A bracket must join a welding gun to a robot's tool flange. Zero is the centre of the flange's face; x is right, z up.

The flange has six M10 threads on a 125 mm circle, the first at 30 degrees from x, and a 10 mm dowel at x = 62.5. A ring, 72 mm across, stands 20 mm out of its middle for centring. A 31 mm cable bundle comes through the ring and must leave upward.

The gun's side plate stands 115 mm in front. It has M10 threads at x = -100 and counterbored holes for M8 screws at x = 75, each at z = -65, 10 and 85. A transformer hides its front at the left. Two 10 mm dowels go at (-100, -28) and (75, 48). A monitor box screws to the right side with two M6, 85 in front of the flange, at z = -85 and 25.

Payload is 100 kg, acting about 180 mm out. The gun must come off whole. 1,500 a year.

The bundle needs a free way up between flange and gun, so the bracket is a channel with open ends. One section runs its whole height of 200 mm, and at this volume an extrusion die pays. Bars of 6061-T6 are sawn to length.

The web is 20 mm thick and bored 72 for the ring. The wings are also 20 thick and stand 130 apart inside, which leaves the flange bolts' heads 3 mm.

The right wing ends on the plate and has M8 threads for screws from the front. On the left the transformer is in the way. There the wing turns outward into a foot 16 mm thick, whose M10 screws go in from behind. Six screws then free the gun with nothing taken apart.

The flange side and dowel holes are machined on the mill, and the wings' dowel holes are reamed together with the plate. The right wing's end and the foot's face are milled too, parallel to the flange side: as extruded they can be out by about a millimetre, and the gun's plate would sit askew. The die leaves 2 mm of stock on all these faces. The monitor's M6 threads go straight into the right wing.

The model, in CadQuery:

```python
"""Gun bracket."""

from math import radians, tan
import cadquery as cq

PITCH = {6: 1, 8: 1.25}
CLEAR = {10: 11}  # ISO 273
LEAD = 0.8  # lead-in chamfer
SMALL_DOWEL = (10, 20)
FLANGE_CIRCLE = 125
RING_SEAT = 72
GUN_BRACKET_W, GUN_BRACKET_H, GUN_BRACKET_T = 170, 200, 20
REAR_PLATE_Y = (-130, -115)


def turned(profile):
    """Revolves corners (radius, height) about Z."""
    return cq.Workplane("XZ").polyline(profile).close().revolve(360, (0, 0), (0, 1)).val()


def reamed(d, depth):
    r, pilot = d / 2, d / 2 - 0.1
    return turned([(0, 0), (r + 0.5, 0), (r, -0.5), (r, -depth), (pilot, -depth), (pilot, -depth - 1),
                   (0, -depth - 1 - pilot / tan(radians(118 / 2)))])


def tapped(d, depth):
    r, pilot = d / 2, round(d - PITCH[d] + 0.01, 1) / 2
    full = depth + 2 * PITCH[d]
    return turned([(0, 0), (r, 0), (r, -depth), (pilot, -depth), (pilot, -full),
                   (0, -full - pilot / tan(radians(140 / 2)))])


def machine(body, hole, mouths, out):
    """Cuts like holes, given their mouths and the way out of the metal."""
    for mouth in mouths:
        body = body.cut(cq.Workplane(obj=hole.moved(cq.Location(cq.Plane(mouth, (0, 0, 1), out)))))
    return body


WING_X = (GUN_BRACKET_W - GUN_BRACKET_T) / 2
FOOT_X, FOOT_T = -100, 16  # the left wing's foot is bolted from behind, clear of the transformer, so that the gun comes off whole
WING_INNER = WING_X - GUN_BRACKET_T / 2
GUN_BRACKET = [
    (GUN_BRACKET_W / 2, 0),
    (GUN_BRACKET_W / 2, REAR_PLATE_Y[1]),
    (WING_INNER, REAR_PLATE_Y[1]),
    (WING_INNER, -GUN_BRACKET_T),
    (-WING_INNER, -GUN_BRACKET_T),
    (-WING_INNER, REAR_PLATE_Y[1]),
    (FOOT_X - 14, REAR_PLATE_Y[1]),
    (FOOT_X - 14, REAR_PLATE_Y[1] + FOOT_T),
    (-GUN_BRACKET_W / 2, REAR_PLATE_Y[1] + FOOT_T),
    (-GUN_BRACKET_W / 2, 0),
]
WING_Z = (-65, 10, 85)
WING_DOWELS = [(FOOT_X, REAR_PLATE_Y[1], -28), (WING_X, REAR_PLATE_Y[1], 48)]
GUN_DOWEL = [(FLANGE_CIRCLE / 2, 0, 0)]
WING_TAPS = [(WING_X, REAR_PLATE_Y[1], z) for z in WING_Z]
MONITOR_TAPS = [(GUN_BRACKET_W / 2, -85, z) for z in (-85, 25)]

front = cq.Workplane("XZ")
rear = cq.Workplane("XZ", origin=(0, REAR_PLATE_Y[1], 0))

bracket = (
    cq.Workplane("XY")
    .workplane(offset=-GUN_BRACKET_H / 2)
    .polyline(GUN_BRACKET)
    .close()
    .extrude(GUN_BRACKET_H)
    # ring seat
    .copyWorkplane(front)
    .pushPoints([(0, 0)])
    .circle(RING_SEAT / 2)
    .cutBlind(GUN_BRACKET_T)
    .faces(">Y")
    .edges("%CIRCLE")
    .chamfer(LEAD)
    # gun bolts
    .copyWorkplane(front)
    .polarArray(FLANGE_CIRCLE / 2, 30, 360, 6)
    .circle(CLEAR[10] / 2)
    .cutBlind(GUN_BRACKET_T)
    # foot bolts
    .copyWorkplane(rear)
    .pushPoints([(FOOT_X, z) for z in WING_Z])
    .circle(CLEAR[10] / 2)
    .cutBlind(-FOOT_T)
)

bracket = machine(bracket, reamed(10, GUN_BRACKET_T + 1), GUN_DOWEL, (0, 1, 0))
bracket = machine(bracket, tapped(8, 18), WING_TAPS, (0, -1, 0))
bracket = machine(bracket, tapped(6, 14), MONITOR_TAPS, (1, 0, 0))
bracket = machine(bracket, reamed(SMALL_DOWEL[0], SMALL_DOWEL[1] / 2 + 0.5), WING_DOWELS, (0, -1, 0))

result = bracket
```
